- Fixed thumb of a toy robot's right claw. Hinged fingers press a prop of up to 20 g against it.
- Datum: centre of the wrist. Distances run inward (toward the body), down and forward.
- Seat on the palm: a flat sloping face, from 10.3 mm inward at 2.5 mm down to 7 mm inward at 12.6 mm down. It starts 7.2 mm forward and ends 12.4 mm forward at its top, 14.1 mm at its foot.
- A slot in that seat: 5.1 mm high, from 5 to 10 mm down, and 1.7 mm wide, starting 8.2 mm forward.
- Shut fingers: their gripping face passes 32.7 mm down at 6.6 mm inward, and drops away further inward.
- Grip: about 1.4 N near the thumb's tip.
- Children handle it, so no sharp points.
- Quantity: 100,000 a year.

A hook gives the prop something to rest against while staying above the shut fingers. Its tip ends about 31 mm down, some 1.5 mm clear of them.

The profile is drawn as one flat outline, 7.5 mm thick, so a two-plate mould can pull it straight forward. The corners are rounded by 0.8 mm for small hands. A solid hook would sink as it cools, so the bend is cored from the front down to a 1.6 mm floor. A core of the bend alone would leave the root up to 4.7 mm thick beside walls of about 1.3 mm, and it would sink there, also on the face that is glued. So the core runs on into the root, up to about 5 mm below the wrist's centre. It follows the root's sloping top, with 1.3 to 1.5 mm left at its sides and about 1.9 mm in the top corner.

The root's edge follows the palm's sloping face and is glued to it. The root stands 1.6 to 3.3 mm past the seat's front edge, which leaves about 40 mm² to glue. ABS bonds well, and 1.4 N asks little of the joint. Glue alone would let the thumb slide while it sets, so a tab 5 mm high and 1.6 mm thick enters the palm's slot and fixes height and forward position.

The model, in CadQuery:

```python
"""Thumb. A hook that is cored out from the front; its root is glued onto its seat on the palm, where the tab locates it.

x runs inward and y up from the wrist's centre; z runs forward from the hook's back face, 8.2 mm in front of that centre."""

import math
import cadquery as cq

WALL = 1.6
DRAFT = 0.035


def inset(outline, depth):
    """The outline with each side moved in by depth."""
    points, moved = [cq.Vector(x, y) for x, y in outline], []
    for before, p, after in zip(points[-1:] + points, points, points[1:] + points[:1]):
        m, n = (cq.Vector(-d.y, d.x).normalized() for d in (p - before, after - p))
        moved.append((p + (m + n) * (depth / (1 + m.dot(n)))).toTuple()[:2])
    return moved


def plateau(outline, z0, z1, radius, slope=DRAFT):
    """A drafted pad on an outline, from z0 up to z1; it narrows toward z1 by slope. radius: how far the corner rounds reach along the sides."""
    top = inset(outline, slope * (z1 - z0))
    rings = [[cq.Vector(x, y, z) for x, y in ring] for ring, z in ((outline, z0), (top, z1))]
    count = len(outline)

    # the share of each side that a corner round takes; on a short side the rounds meet halfway
    shares = []
    for i in range(count):
        share = radius / max((ring[(i + 1) % count] - ring[i]).Length for ring in rings)
        shares.append(0.5 if share > 0.45 else share)

    wires = []
    for ring in rings:
        edges = []
        for i, p in enumerate(ring):
            before, after = ring[i - 1], ring[(i + 1) % count]
            start = p + (before - p) * shares[i - 1]
            end = p + (after - p) * shares[i]
            edges.append(cq.Edge.makeBezier([start, p, end]))
            if shares[i] < 0.5:
                edges.append(cq.Edge.makeLine(end, after + (p - after) * shares[i]))
        wires.append(cq.Wire.assembleEdges(edges))
    return cq.Workplane(obj=cq.Solid.makeLoft(wires, True))


THUMB = [(10.3, -2.5), (7, -12.6), (9.3, -18.5), (8.4, -22.6), (4.3, -25.8), (4, -30), (6.6, -31.3), (10.4, -27.4), (14.4, -26.4), (16.8, -21.4), (19.2, -20.8), (16.2, -11.4), (13.6, -9.4), (13.2, -4.6)]  # inward and up
THUMB_WIDE = 7.5
THUMB_TAB = (-10, -5)

hollow = [(8.6, -12.6), (10.7, -18.4), (9.5, -23.4), (5.6, -26.5), (5.4, -29.2), (6.4, -29.7), (9.7, -26.2), (13.5, -25.2), (15.9, -20.3), (17.5, -19.9), (15.1, -12.2), (12.3, -10.1), (11.9, -5.4), (11, -4.7)]  # runs up into the root, so that it doesn't sink
tab = (
    cq.Workplane("XY")
    .moveTo(7.5, sum(THUMB_TAB) / 2)
    .rect(5, THUMB_TAB[1] - THUMB_TAB[0])
    .extrude(WALL, taper=math.degrees(math.atan(DRAFT)))
)
thumb = (
    plateau(THUMB, 0, THUMB_WIDE, 0.8, 0.018)
    .cut(plateau(hollow, WALL, WALL + THUMB_WIDE, 0.6, -0.018))
    .union(tab)
)

result = thumb
```
